A crimping tool's length setting is an M6 × 1 screw at the rear of its handle. This nut keeps the setting when the tool is knocked about in a bag.

From the handle's heel, rearward:
- The heel is the end of two steel walls, each 1.2 mm thick, 11.2 mm apart inside and 13.6 mm over the outside. They are flat for 4 mm above and below the screw's axis.
- At the shortest setting the screw's flange, 16.5 mm across, stands 9.5 mm behind the heel. Its thread stops 1.5 mm short of that flange, at a plain neck of 5.35 mm.

It must tighten and loosen by fingers alone at every setting, ten turns in all, and withstand damp air. It carries no working load. Needed: 30,000 a year.

The nut has to bridge two walls that are 13.6 mm over the outside, so its seat is a disc 17 mm across; anything under 11.2 mm would slip between them. The disc is 4 mm thick, with 48 knurl teeth on its rim for the fingers.

Behind it, a 10 mm hub brings the length to 9 mm, which fits the 9.5 mm space at the shortest setting and gives the thread 7 mm of engagement. The last 2 mm of the hub are bored to 6.5 mm. Without this recess the nut would jam on the screw's plain neck before it reached the heel.

It is turned, knurled and tapped from free-cutting steel bar, then nickel plated against damp. The seat is faced in a second set-up.

The part in FreeCAD (millimetres):

```python
"""Lock nut."""

import FreeCAD as App
import Part
from FreeCAD import Vector

SCREW_D = 6
LOCK_D = 17
LOCK_T = 4
HUB_D = 10
HUB_L = 5
KNURL_TEETH, KNURL_DEPTH = 48, 0.3
RECESS_D, RECESS_L = 6.5, 2  # in the lock nut's hub, clear of the thread's run-out
BREAK = 0.3

top = LOCK_T + HUB_L
recess = [
    (RECESS_D / 2, top),
    (RECESS_D / 2, top - RECESS_L),
    (SCREW_D / 2, top - RECESS_L - 0.3 * (RECESS_D - SCREW_D)),
]
profile = [
    (SCREW_D / 2, 0),
    (LOCK_D / 2 - BREAK, 0),
    (LOCK_D / 2, BREAK),
    (LOCK_D / 2, LOCK_T - BREAK),
    (LOCK_D / 2 - BREAK, LOCK_T),
    (HUB_D / 2, LOCK_T),
    (HUB_D / 2, top - BREAK),
    (HUB_D / 2 - BREAK, top),
    *recess,
]
outline = Part.makePolygon([Vector(r, 0, z) for r, z in profile + profile[:1]])
nut = Part.Face(outline).revolve(Vector(0, 0, 0), Vector(0, 0, 1), 360)

diamond = Part.makePolygon([
    Vector(LOCK_D / 2 + KNURL_DEPTH, 0, 0),
    Vector(LOCK_D / 2, KNURL_DEPTH, 0),
    Vector(LOCK_D / 2 - KNURL_DEPTH, 0, 0),
    Vector(LOCK_D / 2, -KNURL_DEPTH, 0),
    Vector(LOCK_D / 2 + KNURL_DEPTH, 0, 0),
])
groove = Part.Face(diamond).extrude(Vector(0, 0, LOCK_T))
knurl = Part.makeCompound([
    groove.rotated(Vector(0, 0, 0), Vector(0, 0, 1), i * 360 / KNURL_TEETH)
    for i in range(KNURL_TEETH)
])

result = nut.cut(knurl).removeSplitter()
Part.show(result)
```
